Inside each fork of a pallet truck, a channel open downward, the side flanges must hand their pull over to two upright cheeks at the heel. Measure lengths from the heel end and widths from the fork's middle. The cheek's outer face lies at 46 mm and runs from 0 to 80 mm; the flange's inner face lies at 79 mm. A 10 mm thick doubler on the flange begins at 710 mm, and the pivot behind it brings up to 27 kN of pull into each flange, near its lower edge. A push rod moves in the middle, 35 mm to each side. The pull comes and goes with every lift, so fatigue at welds matters. The yearly need is 800, for both sides of both forks.

The pull sits low in the flange, while the cheek stands 33 mm further in. A flat plate near the flange's lower edge bridges the two and closes the root to a box. It is laser-cut from 10 mm S355, which welds well, and the same plate turned over serves the opposite side.

It fills the full 33 mm beside the cheek, then tapers from 80 to 340 mm, so the force moves across gradually and the push rod keeps its room. From there a 10 x 10 mm tail runs on to 710 mm and butts against the doubler. If the plate stopped at the taper, its weld would end in the middle of the stressed flange, where cracks start. Even if the tail carried the whole 27 kN alone, it would see 270 MPa, against a yield of 355 MPa. That covers a single pull, not fatigue: at 270 MPa on every lift, the butt weld would last only some tens of thousands of lifts. The flange and the fork's top share the pull, but the stress that this leaves at the tail's welds is still to be worked out and held against the lifts in the truck's life.

CAD program (CadQuery, mm):

```python
"""Gusset. Closes the fork's root to a box, and leads the flange's pull into the cheek; turned over, it serves on the other side.

Its tail is welded all along the flange and butt-welded to the doubler, so that no seam ends in the span.

The heel end lies at x = 20, and lengths from it run toward -x; y is the width from the fork's middle, and z = 0 is the middle of the plate's thickness."""

import cadquery as cq

FORK_W = 170
FORK_T = 6
HEEL_X = 8
HEEL_T = 12
HEEL_FACE = HEEL_X + HEEL_T
CHEEK_Y = 36
CHEEK_T = 20
CHEEK_TAIL = -60
DOUBLER_T = 10
GUSSET_T, GUSSET_KNEE, DOUBLER_HALF = 10, -320, 60
PIVOT = (-750, 32)

inner, outer, tip = CHEEK_Y + CHEEK_T / 2, FORK_W / 2 - FORK_T, PIVOT[0] + DOUBLER_HALF
plate = (
    cq.Workplane("XY")
    .polyline([
        (HEEL_FACE, inner),
        (HEEL_FACE, outer),
        (tip, outer),
        (tip, outer - DOUBLER_T),
        (GUSSET_KNEE, outer - DOUBLER_T),
        (CHEEK_TAIL, inner),
    ])
    .close()
    .extrude(GUSSET_T / 2, both=True)
)

result = plate
```
